In a robot finger, a motor lies square to the joint it drives. This gear turns its motion through 90° at 10:1 and passes it to a sun gear. Heights count from the motor's axis, along the joint's axis.

- Motor pinion: hardened, module 0.2, 8 teeth, pressure angle 20°, profile shift +0.45, 2.12 mm across, lying 8.4 to 10 mm from the joint's axis.
- Torque on the gear: 22 mNm at stall; 900 rpm.
- It turns on a 1.5 mm shaft.
- The sun's toothed shank, 3.02 mm across, lies at heights 0.5 to 1.9 and must turn with the gear.
- Thrust goes to the end of a bush at height 5.0, through a hardened shim 2.5 mm across, picked from 0.2 to 0.4 mm.
- Room: radius 9.9, heights 0.4 to 5.0.
- Greased, indoors.
- 30 a year.

A 10:1 ratio on eight teeth means 80 face teeth. They lie between radii of 8.68 and 9.33 mm, over the pinion and inside the room. At stall each contact carries about 22 / 9 = 2.4 N, so phosphor bronze will do, and it runs well against a hardened pinion.

The blank is turned and its bore reamed, then the recess and the tooth gaps are milled. The gaps open toward the rim, since the pinion's flank meets the gear at 30° inside and about 36° outside.

The web is 1 mm thick. Below it a 5 mm hub has a 3.00 mm seat, where the sun's teeth press in like a knurl. Above it a 4 mm nose reaches up toward the bush and lengthens the bearing on the shaft. The nose ends in a pocket 0.15 mm deep that centres the shim, so the mesh is set by picking a shim and not by machining the gear to height.

The model, in CadQuery:

```python
"""Crown gear. Z runs along the joint's axis; the motor's axis lies at z = 1, so each z is 1 mm more than the height in the brief."""

from math import acos, cos, pi, radians, tan
import cadquery as cq

SHAFT_SLIP = 1.53
FINE_BACKLASH = 0.01
BASE_PINION = (0.2, 8, 0.45, 20, 2.12, FINE_BACKLASH)
CROWN_TEETH = 80
CROWN_FLANK, CROWN_FACE, CROWN_BACKLASH = 30, 0.65, 0.05
CROWN_TIPS, CROWN_WEB = 0.69, 1.5  # from the motor's axis
SHIM_SEAT = (2.55, 0.15)  # a shim of 0.2 to 0.4 is picked for each crown, and sets its height within 0.01
MOTOR_Z = 1
SUN_SEAT = 3
SHANK_LENGTH = 1.4
SHANK_Z, CROWN_HUB_Z, CROWN_HUB_D, CROWN_NOSE_D, CROWN_NOSE_Z, CROWN_BACK = 1.5, 1.6, 5, 4, 5.84, 3.5
SMALL_LEAD = 0.15


def pitch_r(gear):
    return gear[0] * gear[1] / 2


SHANK_END = SHANK_Z + SHANK_LENGTH


def base_r(gear):
    return pitch_r(gear) * cos(radians(gear[3]))


def half_tooth(gear, r, backlash):
    """Half a tooth's thickness at radius r, in radians."""
    module, _, shift, pressure, *_ = gear
    angle, there = radians(pressure), acos(base_r(gear) / r)
    return (module * (pi / 2 + 2 * shift * tan(angle)) - backlash) / (2 * pitch_r(gear)) + tan(angle) - angle - tan(there) + there


def crown_radii(count):
    inner = round(base_r(BASE_PINION) / cos(radians(CROWN_FLANK)) * count / BASE_PINION[1], 2)
    return inner, inner + CROWN_FACE


def crown_gap(count, r):
    """A gap at radius r is that of the rack which rolls on the pinion there: its apex's distance from the motor's axis, and its flanks' slope."""
    rolling = r * BASE_PINION[1] / count
    slope = tan(acos(base_r(BASE_PINION) / rolling))
    return rolling + (rolling * half_tooth(BASE_PINION, rolling, BASE_PINION[5]) + CROWN_BACKLASH / 2) / slope, slope


def crown_profile(count):
    """A crown gear as (radius, z). It has its shim in the nose, where it runs on the bush."""
    (inner, rim), seat, run, floor = crown_radii(count), SUN_SEAT / 2, SHAFT_SLIP / 2, SHANK_END + 0.1
    hub, nose, tips, web = CROWN_HUB_D / 2, CROWN_NOSE_D / 2, MOTOR_Z + CROWN_TIPS, MOTOR_Z + CROWN_WEB
    bore_side = [(run, floor), (seat, floor), (seat, CROWN_HUB_Z + SMALL_LEAD), (seat + SMALL_LEAD, CROWN_HUB_Z)]
    return bore_side + [(hub, CROWN_HUB_Z), (hub, web), (inner, web), (inner, tips), (rim, tips), (rim, CROWN_BACK), (nose, CROWN_BACK), (nose, CROWN_NOSE_Z), (run, CROWN_NOSE_Z)]


count = CROWN_TEETH

(inner, rim), mouth, sections = crown_radii(count), CROWN_TIPS - 0.01, []
for r in (inner - 0.03, rim + 0.01):
    apex, slope = crown_gap(count, r)
    half = slope * (apex - mouth)
    vee = [(r, 0, MOTOR_Z + apex), (r, half, MOTOR_Z + mouth), (r, -half, MOTOR_Z + mouth)]
    sections.append(cq.Wire.makePolygon([cq.Vector(*p) for p in vee], close=True))
gap = cq.Solid.makeLoft(sections, True)
gaps = cq.Workplane("XY").polarArray(0, 0, 360, count).eachpoint(lambda loc: gap.moved(loc))

result = (
    cq.Workplane("XZ")
    .polyline(crown_profile(count))
    .close()
    .revolve(360, (0, 0, 0), (0, 1, 0))
    .faces(">Z")
    .workplane(origin=(0, 0, CROWN_NOSE_Z))
    .hole(SHIM_SEAT[0], SHIM_SEAT[1])
    .cut(gaps)
)
```
